A rubber-tracked classroom robot needs a driven rear wheel on each side. Heights z run outward along the axle from the motor's mounting face.

- It turns on a 3 mm steel stub axle. The gear case ends at z 5.25 and a retaining clip stands at z 25.6.
- Drive comes from a glass-filled nylon pinion: 10 teeth, module 0.7, shifted out by 0.3, 14.7 mm away, at z 4.8 to 9.4. The reduction is 3.2. On its inner side the pinion carries a wheel 23.2 mm across, which ends at z 4.8.
- The case's opening is 24.4 mm across, up to z 11.3.
- The track is 12 mm wide, from z 14.5 to 26.5. Its inner face runs at 14.25 mm radius. Two rows of lugs, 1.8 mm high and 3 mm apart, have a pitch of 9.46 mm at 15.05 mm radius. Along the track, each lug measures 3.5 mm at its root and 1.8 mm at its tip.
- Torque is 0.22 N·m at the motor's peak, and 0.59 N·m when a child leans on the robot and shoves it.
- Dust and no lubrication.
- Yearly need: 20,000.

I form the last gear and the track wheel as one acetal moulding, so torque never passes through the axle. Acetal runs dry on steel. It also runs dry against the pinion, but the glass fibres there abrade it, and dust adds to that: the teeth's wear is still to be tested on a running drive.

The gear has 32 teeth, and 4 mm of them meet the pinion. At 0.59 N·m they carry 590 / 11.2 = 53 N, about 56 MPa. That is near acetal's limit and acceptable only as a rare shove. At the motor's peak it is 21 MPa.

Ten notches match the track's pitch. They are 2.15 mm deep, so the lugs don't bottom. A 2.4 mm flange between the two rows of notches runs between the lugs and keeps the track on.

A 1.8 mm web with five ribs joins hub and rim without thick sections. The bore bears on a 5 mm land at z 13 to 18, between the gear's load and the track's, and opens by its draft both ways. The mould parts in the flange's middle. The collar behind the teeth is 23.6 mm across at its narrow end, which covers the teeth's 23.4 mm, and its wide end stays 0.08 mm inside the notches' floors. From 23.9 mm it would end 0.07 mm proud of them, an undercut for the half that draws off over the gear.

The model, in FreeCAD:

```python
"""Sprocket. Its gear's teeth bear 21 MPa at the drive's peak, and 56 when a child leans on the robot and shoves it."""

import math
import FreeCAD as App
import Part
from FreeCAD import Vector

DRAFT = 0.6  # ribs, bosses and bores of the mouldings, degrees
RIB = 1.4
SHIFT, BACKLASH = 0.3, 0.09
STAGES = ((10, 32, 0.5), (12, 37, 0.5), (12, 45, 0.5), (10, 32, 0.7))  # teeth of pinion and wheel, and their module, 118 to 1
GEAR_Z = 2
GEAR_FACE = 2.8
AXLE_D = 3
WHEEL_R, WHEEL_Z, TRACK_WIDE, WHEEL_TEETH, WHEEL_FLANGE, WHEEL_HOLLOW = 14.25, 14.5, 12, 10, 2.4, 10.6
HUB_D = 6.4
HUB_END = 25.4
RUNNING = 0.12
BEARING_LAND = 5
SPROCKET_Z = GEAR_Z + GEAR_FACE + 0.6
LUG_HIGH = 1.8


def lines(*points):
    return [Part.makeLine(a, b) for a, b in zip(points, points[1:])]


def stud(z, way, length, d, draft=DRAFT):
    """A boss or a core pin on the axis, d across where it starts, that widens by its draft along way."""
    return Part.makeCone(d / 2, d / 2 + length * math.tan(math.radians(draft)), length, Vector(0, 0, z), way)


UP = Vector(0, 0, 1)
DOWN = Vector(0, 0, -1)


def tapered(x0, wide0, x1, wide1, z, height):
    """A block on x, wide0 across at x0 and wide1 at x1, that narrows by its draft from z on; a negative height goes down."""
    slope = (wide1 - wide0) / 2 / (x1 - x0)
    wires = []
    for h in (0, height):
        inset = abs(h) * math.tan(math.radians(DRAFT))
        side = inset * math.hypot(1, slope)
        a, b = x0 + inset, x1 - inset
        half_a = wide0 / 2 + slope * inset - side
        half_b = wide1 / 2 - slope * inset - side
        corners = [Vector(a, -half_a, z + h), Vector(b, -half_b, z + h), Vector(b, half_b, z + h), Vector(a, half_a, z + h)]
        wires.append(Part.makePolygon(corners + corners[:1]))
    return Part.makeLoft(wires, True, True)


def polar(shape, count, start_angle=0):
    return [shape.rotated(Vector(0, 0, 0), UP, start_angle + 360 * k / count) for k in range(count)]


def gear_face(stage, pinion):
    """Involute teeth at 20 degrees. A pinion is shifted out and has a tooth on x; a wheel is shifted in and has a gap on -x."""
    teeth, module = STAGES[stage][not pinion], STAGES[stage][2]
    shift, pitch, pressure = SHIFT if pinion else -SHIFT, module * teeth / 2, math.radians(20)
    base, root, tip = pitch * math.cos(pressure), pitch + module * (shift - 1.25), pitch + module * (shift + (0.85 if pinion else 1))

    def flank(radius, centre, side):
        roll = math.acos(min(base / radius, 1))
        half = (module * (math.pi / 2 + 2 * shift * math.tan(pressure)) - BACKLASH / 2) / (2 * pitch) + math.tan(pressure) - pressure - math.tan(roll) + roll
        return Vector(radius * math.cos(centre + side * half), radius * math.sin(centre + side * half), 0)

    start, edges = max(root, base), []
    radii = (start, 0.55 * start + 0.45 * tip, tip)
    for k in range(teeth):
        centre, following = (2 * math.pi * (n + (teeth + 1) / 2 * (not pinion)) / teeth for n in (k, k + 1))
        rising, falling = [flank(r, centre, -1) for r in radii], [flank(r, centre, 1) for r in radii[::-1]]
        gap = [flank(root, centre, 1), flank(root, following, -1)] if root < base else []
        edges += [Part.Arc(*rising).toShape(), *lines(rising[-1], falling[0]), Part.Arc(*falling).toShape(), *lines(falling[-1], *gap, flank(start, following, -1))]
    return Part.Face(Part.Wire(edges))


def drum():
    """A track wheel's rim: notches for the two rows of lugs, with a flange left between them."""
    row = (TRACK_WIDE - WHEEL_FLANGE) / 2
    middle = WHEEL_Z + TRACK_WIDE / 2
    rim = stud(middle, UP, TRACK_WIDE / 2, 2 * WHEEL_R, -DRAFT).fuse(stud(middle, DOWN, TRACK_WIDE / 2, 2 * WHEEL_R, -DRAFT)).removeSplitter()
    for z, way in ((WHEEL_Z, 1), (WHEEL_Z + TRACK_WIDE, -1)):
        notch = tapered(WHEEL_R - LUG_HIGH - 0.35, 2 * 1.45, WHEEL_R + 0.5, 2 * 2.75, z, way * row)
        rim = rim.cut(polar(notch, WHEEL_TEETH))
    return rim


start, web = SPROCKET_Z, WHEEL_Z + 1.8
wheel = drum().cut(stud(web, UP, TRACK_WIDE, 2 * WHEEL_HOLLOW - 0.3))
gear = gear_face(-1, False).extrude(Vector(0, 0, WHEEL_Z - start)).translated(Vector(0, 0, start))
collar = stud(WHEEL_Z - 1.6, UP, 1.6, STAGES[-1][2] * (STAGES[-1][1] + 2) - 0.2, 8)  # a collar behind the teeth, which stays inside the notches' floors so that the mould draws
wheel = wheel.fuse([gear, collar]).removeSplitter()
wheel = wheel.cut(stud(WHEEL_Z, DOWN, WHEEL_Z - start, 16.4))
hubs = [stud(start, UP, WHEEL_Z - start, HUB_D, 2 * DRAFT), stud(HUB_END, DOWN, HUB_END - web, HUB_D, 2 * DRAFT)]
wheel = wheel.fuse(hubs).removeSplitter()
rib = tapered(HUB_D / 2 - 0.6, RIB, WHEEL_HOLLOW + 0.6, RIB, web, 7)
wheel = wheel.fuse(polar(rib, 5, 18)).removeSplitter()
land = Part.makeCylinder(AXLE_D / 2 + RUNNING / 2, BEARING_LAND, Vector(0, 0, WHEEL_Z + 1 - BEARING_LAND / 2))
wheel = wheel.cut([land] + [stud(WHEEL_Z + 1 + way.z * BEARING_LAND / 2, way, 12, AXLE_D + RUNNING) for way in (UP, DOWN)])

result = wheel.removeSplitter()
Part.show(result)
```
